Design the rear lid of an upright radio box on a crop sprayer drone. It also carries a status lamp and a radio module. Positions are from the middle of the box's rim, seen from behind, with x to the right and y up.

- The box measures 46 x 110 mm outside, with 10 mm corner radii and 2 mm walls. Round bosses of 4 mm radius stand inside at (±17, ±48) and take 2.2 mm tapping screws.
- The lamp, 18 x 18 mm, shows through at (-7, -22). Its 22 x 22 mm flange is bonded to the lid's inside.
- The radio, 32 x 46 mm, is bonded inside at (0, 18).
- A cable leaves through the box's floor at x = -10; its near side is 3.2 mm inside the rim. It lies in a notch 3 mm wide that runs 6 mm in from the rim and is also the box's drain.
- Spray and wash water run down the outside and must not get in through the seam.
- Radio waves at 900 MHz must pass.
- 200 a year.

Radio waves rule out metal, and 200 a year doesn't pay for a mould, so the lid is printed in PA12.

It is a 2 mm plate with the box's own outline, 46 x 110 mm. A tongue 1.2 mm thick runs round the inside, with 0.3 mm of play to the walls, and bends round the four bosses. Water that creeps into the seam meets the tongue and runs down it to the notch in the floor instead of reaching the electronics. The tongue is 2.5 mm deep, which keeps it clear of the cable at 3.2 mm. Between its long sides 39 mm remain, enough for the radio and for the lamp's flange, which reaches 18 mm to the left.

The lamp's opening is 18.5 mm square, so the lamp drops in with 0.25 mm a side and its flange covers the gap from behind. Four 2.5 mm holes clear the screws. The outer edge has a 0.6 mm chamfer.

The model, in FreeCAD:

```python
"""Radio lid."""

import FreeCAD as App
import Part
from FreeCAD import Vector

SIDES = (1, -1)
CASE_W = 46
CASE_H = 110
CASE_R = 10
CASE_WALL = 2
CASE_BOSS_X = 17
CASE_BOSS_Z = 48
CASE_BOSS_R = 4
TONGUE_T = 1.2
TONGUE_H = 2.5
TONGUE_PLAY = 0.3
LAMP = 18
LAMP_AT = (-7, -22)
CASE_BOSSES = [(x * CASE_BOSS_X, z * CASE_BOSS_Z) for x in SIDES for z in SIDES]


def rounded_box(width, height, radius, thickness, at=(0, 0), z=0):
    """A box centred on a point, with rounded upright edges."""
    corner = Vector(at[0] - width / 2, at[1] - height / 2, z)
    box = Part.makeBox(width, height, thickness, corner)
    upright = [e for e in box.Edges if e.BoundBox.ZLength > thickness / 2]
    return box.makeFillet(radius, upright)


def case_hollow(inset=0):
    """The inside of the radio case, between its four screw bosses."""
    wall = CASE_WALL + inset
    hollow = rounded_box(
        CASE_W - 2 * wall, CASE_H - 2 * wall, CASE_R - wall, TONGUE_H, z=-TONGUE_H
    )
    bosses = [
        Part.makeCylinder(CASE_BOSS_R + inset, TONGUE_H, Vector(x, y, -TONGUE_H))
        for x, y in CASE_BOSSES
    ]
    return hollow.cut(bosses)


def make_radio_lid():
    """A tongue all round reaches into the case and sheds what gets into the seam."""
    lid = rounded_box(CASE_W, CASE_H, CASE_R, CASE_WALL)
    rim = [e for e in lid.Edges if abs(e.CenterOfMass.z - CASE_WALL) < 0.001]
    lid = lid.makeChamfer(0.6, rim)

    openings = [
        Part.makeCylinder(1.25, CASE_WALL + 2, Vector(x, y, -1)) for x, y in CASE_BOSSES
    ]
    openings.append(rounded_box(LAMP + 0.5, LAMP + 0.5, 2, CASE_WALL + 2, LAMP_AT, -1))
    lid = lid.cut(openings)

    tongue = case_hollow(TONGUE_PLAY).cut(case_hollow(TONGUE_PLAY + TONGUE_T))
    return lid.fuse(tongue).removeSplitter()


result = make_radio_lid()
Part.show(result)
```
